This is the fixed body of an autosampler's long axis, 798 mm between screwed-on end covers; measured from its lower rear edge, it holds two 6 mm rods 5.5 and 74.5 mm forward and 50.5 mm up, and a rack 8 by 6 mm, teeth down, with its pitch line 68.75 mm up beside the front wall. A carriage rolls in from one end, and its neck leaves rearward between heights 63 and 78 mm to carry 20 N up to 213 mm ahead of a front face 80 mm forward, under moving parts 93.5 mm up. Below 45 mm go circuit boards behind 1.5 mm rear panels, with ribbons rising to the carriage near mid-length; legs clamp below with slot 6 nuts 24.5 and 55.5 mm forward, no drips may enter from top or front, and 1,000 are made a year.

Rod seats, rack channel, board groove and T-slots all run the full length, so one extrusion in 6063-T6 gives them together. The section is 80 by 92 mm with 2.5 mm walls and a 2 mm floor.

The neck needs 15 mm of height; the slot is 17.5 mm and runs to both ends, so the carriage enters with its neck fitted. It is closed in the die and milled open later. It lies in the rear wall, away from drips, but costs twisting stiffness.

Each rod seat reaches 1.3 mm past the rod's centre. It is extruded at 6.2 mm, and its lips are then rolled shut on the rod, which spares an 800 mm machined bore.

Two rails, 8.5 mm high and set in by 1.5 mm, take the panels flush on M3 threads. A notch 34 mm wide, milled from the rear through the upper rail, lets the ribbons up through the divider. Six M3 ports at each end, threaded 12 mm deep, take the covers.

CAD program (CadQuery, mm):

```python
"""X profile."""

import math
import cadquery as cq

M3, M4, M5, M6 = 3, 4, 5, 6
CLEAR = {M3: 3.4, M4: 4.5, M5: 5.5}
PITCH = {M3: 0.5, M4: 0.7, M5: 0.8, M6: 1}
CORE = {d: d - p for d, p in PITCH.items()}
SIDES = (-1, 1)
BEAM_L, BEAM_D, BEAM_H = 798, 80, 92
WALL, FLOOR = 2.5, 2
TOP_CHAMFER, FOOT_CHAMFER = 4, 1.5
SLOT_Z = (62, 79.5)
BAY_TOP, RAIL_H, RAIL_Y = 45, 8.5, 12
RAIL_Z = BAY_TOP - RAIL_H
DIVIDER_Z, DIVIDER_T, DIVIDER_RAMP = 31, 3, 7  # sunk between rail and front wall, to clear the X motor
TROUGH_W = 26.6  # guides the lower run of the X ribbons
NOTCH_X, NOTCH_TOP, NOTCH_R = (4, 38), 43.7, 5
NOTCH_Y = 54  # the notch runs on into the divider and lets the ribbons down
GROOVE_PITCH, GROOVE_W, GROOVE_DEEP = 3, 1.6, 0.5
BEAM_GROOVES = [4 + GROOVE_PITCH * k for k in (*range(7), *range(12, 28))]
T_SLOT_Y = (24.5, 55.5)  # for the slot 6 nuts of legs and modules
T_MOUTH, T_LIP, T_WIDE, T_HIGH, T_WALL = 6.2, 1.8, 11, 3.5, 1.8
SCREW_HOLE = 6  # in the floor, for the screws of the bay's clamp
PORT_R, PORT_DEEP = 3.3, 12  # screw ports for M3
SCREW_ROWS = (6.5, 40.5)
BEAM_PORTS = [(y, z) for edge, z in ((8.5, SCREW_ROWS[0]), (8.5, SCREW_ROWS[1]), (6, 86)) for y in (edge, BEAM_D - edge)]
BLANK_SCREWS, BAY_SCREWS, PROCESSOR_SCREWS = (-377.5, -292.5), (-250, -124, 83.5, 167), (208.5, 293.5, 378.5)
SPARE_HOLES = (-82.5, 42)
RAIL_HOLES = sorted(BLANK_SCREWS + BAY_SCREWS + PROCESSOR_SCREWS + SPARE_HOLES)
PANEL_T = 1.5
BOARD_T = 1.6
BOARD_TOP = 14.5
BOARD_Z = BOARD_TOP - BOARD_T
GUIDE_DEEP, GUIDE_RIB, GUIDE_PLAY = 4, 2.8, 0.2  # the groove that carries the boards' front edge
GUIDE_MOUTH, GUIDE_FLARE = 2, 1.5  # its lead-in
ROD_D, SEAT_HALF, SEAT_LIP = 6, 4.2, 1.3
MODULE = 0.5
TEETH = 25
PITCH_R = MODULE * TEETH / 2
RACK_W, RACK_H, RACK_PLAY, RACK_LEDGE, RACK_WALL, RACK_LIP = 8, 6, 0.3, 1.5, 2, 5
X_RACK_SCREW = (-390, 3)
CLAMP_PITCH = 31
X_RIBBON_Y = BEAM_D / 2
BAY_CLAMP_X = 46
X_ROD_Z, X_MOTOR_Z = 50.5, 62.5
X_ROD_Y = (WALL + ROD_D / 2, BEAM_D - WALL - ROD_D / 2)
X_RACK_Y = BEAM_D - WALL - RACK_PLAY - RACK_W / 2


def section_plane(y=0, z=0):
    """The beam's left end, to be extruded over its length."""
    return cq.Workplane("YZ", origin=(-BEAM_L / 2, y, z))


def span(u0, u1, v0, v1):
    """A bar of the beam's length between two pairs of edges."""
    return section_plane((u0 + u1) / 2, (v0 + v1) / 2).rect(abs(u1 - u0), abs(v1 - v0)).extrude(BEAM_L)


def groove(face, inward, z):
    """One groove of a ribbed face."""
    return [(face, z - GROOVE_W / 2), (face + inward * GROOVE_DEEP, z - GROOVE_W / 6), (face + inward * GROOVE_DEEP, z + GROOVE_W / 6),
            (face, z + GROOVE_W / 2), (face - inward, z)]


def port(u, v, opens):
    """A screw port at the core size of M3, open toward that angle."""
    mouth = (
        section_plane(u, v)
        .transformed(rotate=(0, 0, opens))
        .polyline([(0, -0.6), (1.2, -0.6), (4.6, -1.4), (4.6, 1.4), (1.2, 0.6), (0, 0.6)])
        .close()
        .extrude(BEAM_L)
    )
    return section_plane(u, v).circle(CORE[M3] / 2).extrude(BEAM_L).union(mouth)


def port_boss(y, z):
    """The material round a screw port, joined to the walls beside it."""
    out = 1 if y > BEAM_D / 2 else -1
    side = BEAM_D - WALL if out > 0 else WALL
    if RAIL_Z < z < BAY_TOP:
        return (
            section_plane()
            .moveTo(side, z - PORT_R)
            .lineTo(y, z - PORT_R)
            .threePointArc((y - out * PORT_R, z), (y, z + PORT_R))
            .lineTo(side, z + PORT_R)
            .close()
            .extrude(BEAM_L)
        )
    up = 1 if z > BAY_TOP else -1
    end = BEAM_H - WALL if up > 0 else FLOOR
    diagonal = PORT_R * math.sqrt(0.5)
    return (
        section_plane()
        .moveTo(side, end)
        .lineTo(y - out * PORT_R, end)
        .lineTo(y - out * PORT_R, z)
        .threePointArc((y - out * diagonal, z - up * diagonal), (y, z - up * PORT_R))
        .lineTo(side, z - up * PORT_R)
        .close()
        .extrude(BEAM_L)
    )


def rack_channel(wall, middle, pitch_z, roof):
    """Ledge, roof and lip round a rack with its teeth down; the sprung pinion presses the rack on the roof."""
    inward = math.copysign(1, middle - wall)
    side, lip = middle - inward * (RACK_W / 2 + RACK_PLAY), middle + inward * RACK_W / 2
    ledge, back = pitch_z - MODULE - RACK_PLAY, pitch_z - MODULE + RACK_H
    return (
        span(wall - inward, side + inward * RACK_LEDGE, ledge - RACK_WALL, back)
        .union(span(wall - inward, lip + inward * RACK_WALL, back - RACK_LIP, back + roof))
        .cut(span(side, lip, ledge, back))
    )


def beam_outline():
    return (
        span(0, BEAM_D, 0, BEAM_H)
        .edges("|X and >Z").chamfer(TOP_CHAMFER)
        .edges("|X and <Z").chamfer(FOOT_CHAMFER)
    )


def divider():
    """The floor of the carriage's room, with the ribbons' trough."""
    front, ramp_top = BEAM_D - WALL, RAIL_Z + DIVIDER_T + 1
    under = [(RAIL_Y, RAIL_Z), (RAIL_Y + DIVIDER_RAMP, DIVIDER_Z)]
    over = [(RAIL_Y, ramp_top), (RAIL_Y + DIVIDER_RAMP - 2, RAIL_Z)]
    across = lambda points: [(BEAM_D - y, z) for y, z in points[::-1]]
    return (
        section_plane()
        .polyline([*under, *across(under), (front, RAIL_Z), (front, ramp_top), *across(over)[::-1], *over[::-1]])
        .close()
        .extrude(BEAM_L)
        .cut(span(X_RIBBON_Y - TROUGH_W / 2, X_RIBBON_Y + TROUGH_W / 2, DIVIDER_Z + DIVIDER_T, RAIL_Z))
    )


def board_guide():
    """Two lips with a flared mouth."""
    front, low, high = BEAM_D - WALL, BOARD_Z - GUIDE_PLAY, BOARD_TOP + GUIDE_PLAY
    throat, mouth = front - GUIDE_DEEP, front - GUIDE_DEEP - GUIDE_MOUTH
    gap = (
        section_plane()
        .polyline([(mouth, low - GUIDE_FLARE), (throat, low), (front, low), (front, high), (throat, high), (mouth, high + GUIDE_FLARE)])
        .close()
        .extrude(BEAM_L)
    )
    return span(mouth, front, SCREW_ROWS[0] + PORT_R - 1, high + GUIDE_RIB).cut(gap)


def beam(seat=ROD_D):
    front = BEAM_D - WALL
    body = (
        beam_outline()
        .cut(span(WALL, front, FLOOR, BEAM_H - WALL))
        .cut(span(-1, WALL, FLOOR, BAY_TOP))  # board bay
        .union(span(PANEL_T, RAIL_Y, FLOOR, FLOOR + RAIL_H))  # panel rails
        .union(span(PANEL_T, RAIL_Y, RAIL_Z, BAY_TOP))
        .union(divider())
    )
    for y, z in BEAM_PORTS:
        if z > BAY_TOP or y > BEAM_D / 2:
            body = body.union(port_boss(y, z))
    # blocks on the walls that grip the guide rods over more than half their round
    for wall, inward, rod_y in ((WALL, 1, X_ROD_Y[0]), (front, -1, X_ROD_Y[1])):
        body = body.union(span(wall - inward, rod_y + inward * SEAT_LIP, X_ROD_Z - SEAT_HALF, X_ROD_Z + SEAT_HALF))
        body = body.cut(section_plane(rod_y, X_ROD_Z).circle(seat / 2).extrude(BEAM_L))
    body = (
        body.union(span(WALL, X_ROD_Y[0] + SEAT_LIP, BAY_TOP, X_ROD_Z - SEAT_HALF))
        .union(rack_channel(front, X_RACK_Y, X_MOTOR_Z + PITCH_R, RACK_WALL))
        .union(board_guide())
    )
    for y in T_SLOT_Y:
        body = (
            body.union(span(y - T_WIDE / 2 - T_WALL, y + T_WIDE / 2 + T_WALL, 0, T_LIP + T_HIGH + T_WALL))
            .cut(span(y - T_WIDE / 2, y + T_WIDE / 2, T_LIP, T_LIP + T_HIGH))
            .cut(span(y - T_MOUTH / 2, y + T_MOUTH / 2, -1, T_LIP))
        )
    for (y, z), opens in zip(BEAM_PORTS, (90, 150, -90, 120, -45, -135)):
        body = body.cut(port(y, z, opens))
    grooves = section_plane()
    for z in BEAM_GROOVES:
        grooves = grooves.polyline(groove(BEAM_D, -1, z)).close()
    return body.cut(grooves.extrude(BEAM_L))


BAY_CLAMP_SCREWS = [(BAY_CLAMP_X, X_RIBBON_Y + s * CLAMP_PITCH / 2) for s in SIDES]
X_RACK_SCREW_AT = (X_RACK_SCREW[0], X_RACK_Y - RACK_W / 2 - RACK_WALL, X_MOTOR_Z + PITCH_R + X_RACK_SCREW[1])
seat = ROD_D  # drawn with its lips rolled shut on the rod; the die makes it 6.2

p = beam(seat)
p = p.cut(span(-1, WALL + 1, *SLOT_Z))  # the slot is closed in the die and milled open

notch_bottom = DIVIDER_Z - 2 * NOTCH_R
notch = (
    cq.Workplane("XZ")
    .center(sum(NOTCH_X) / 2, (notch_bottom + NOTCH_TOP) / 2)
    .rect(NOTCH_X[1] - NOTCH_X[0], NOTCH_TOP - notch_bottom)
    .extrude(-NOTCH_Y)
    .edges("|Y")
    .fillet(NOTCH_R)
)
p = p.cut(notch)

p = p.cut(
    cq.Workplane("XZ")
    .pushPoints([(x, z) for x in RAIL_HOLES for z in SCREW_ROWS])
    .circle(M3 / 2)
    .extrude(-(RAIL_Y + 1))
)
for s in SIDES:
    p = p.cut(
        cq.Workplane("YZ", origin=(s * BEAM_L / 2, 0, 0))
        .pushPoints(BEAM_PORTS)
        .circle(M3 / 2)
        .extrude(-s * PORT_DEEP)
    )
p = p.cut(cq.Workplane("XZ", origin=X_RACK_SCREW_AT).circle(CLEAR[M3] / 2).extrude(-RACK_WALL))
for d, high in ((SCREW_HOLE, RAIL_H), (M3, RAIL_Z)):
    p = p.cut(cq.Workplane("XY").pushPoints(BAY_CLAMP_SCREWS).circle(d / 2).extrude(high))

result = p
```
